Lets a user's own motor drive a coil winder's spindle through a 5 mm round belt, once the hand crank is off. 5,000 a year.

- Sits on the end of a 9.95 mm plain steel shaft, 162 mm above the bench. The machine may be 200 mm high.
- Distances from that shaft end, going inward: a gear's teeth pass 18 mm from the axis from 13.9 mm on; a collar begins at 21.8 mm.
- When fitted, the crank passes 2.5 mm outside the shaft end.
- Speed: up to 800 r/min.
- Worst torque: 5 N of wire tension on a 150 mm coil, 0.375 N m.
- The belt leaves to the front or the back.
- It is fitted by hand, after the gears and the collar.
- Indoor use, in damp air too.

The belt has to drive 0.375 N m from a short shaft end with a gear close behind it. I turn the pulley from cast iron, 16 mm long and flush with the shaft's end, so the crank keeps its 2.5 mm.

The groove is 5 mm wide and 23 mm across at the bottom. The belt's centre runs at a 14 mm radius and pulls 0.375 / 0.014 = 27 N.

The two sides of the groove differ. The outer rim is 38.5 mm across and stands 7.75 mm above the groove's bottom, more than the belt's thickness. The same rim on the inner side would hit the gear, which leaves only 18 mm of radius. That side is a 28.5 mm flange, which clears the teeth by 3.75 mm.

An M4 set screw sits in the bottom of the groove. The metal there is 6.5 mm deep, so a 6 mm screw ends 0.5 mm below the belt.

CAD program (build123d, mm):

```python
"""Pulley."""

from build123d import *

M4 = 4
BORE = 10
EDGE = 0.5
PULLEY_L, RIM_D, RIM_W, FLANGE_D = 16, 38.5, 7.5, 28.5
BELT, BELT_SEAT = 5, 23  # groove for a 5 mm round belt
BELT_X = RIM_W + BELT / 2
UP = (Align.CENTER, Align.CENTER, Align.MIN)


def outline(*corners):
    """A polygon; a corner (x, y, r) is rounded."""
    with BuildSketch() as sketch:
        Polygon(*[c[:2] for c in corners], align=None)
        for x, y, r in (c for c in corners if len(c) == 3):
            fillet(sketch.vertices().sort_by_distance((x, y, 0))[0], r)
    return sketch.sketch


def turned(*corners):
    """An outline of (radius, z) revolved about z."""
    with BuildPart() as part:
        with BuildSketch(Plane.XZ):
            add(outline(*corners))
        revolve(axis=Axis.Z)
    return part.part


def radial(z, angle=0, r=0):
    """A place on a round piece whose z axis points outward."""
    return Rot(0, 0, angle) * Pos(r, 0, z) * Rot(0, 90, 0)


def bored(bore, *outside):
    """A turned piece with a chamfered bore."""
    b, start, end = bore / 2, outside[0][1], outside[-1][1]
    return turned((b, start + EDGE), (b + EDGE, start), *outside, (b + EDGE, end), (b, end - EDGE))


def pulley_blank():
    rim, flange = RIM_D / 2, FLANGE_D / 2
    return bored(BORE, (rim, 0, 3.6), (rim, RIM_W, 3.6), (flange, RIM_W), (flange, PULLEY_L - EDGE), (flange - EDGE, PULLEY_L))


with BuildPart() as pulley:
    add(pulley_blank())
    with BuildSketch(Plane.XZ), Locations((BELT_SEAT / 2 + BELT, BELT_X)):
        SlotOverall(2 * BELT, BELT)
    revolve(axis=Axis.Z, mode=Mode.SUBTRACT)
    with Locations(radial(BELT_X)):
        Cylinder(M4 / 2, RIM_D, align=UP, mode=Mode.SUBTRACT)

result = pulley.part
```
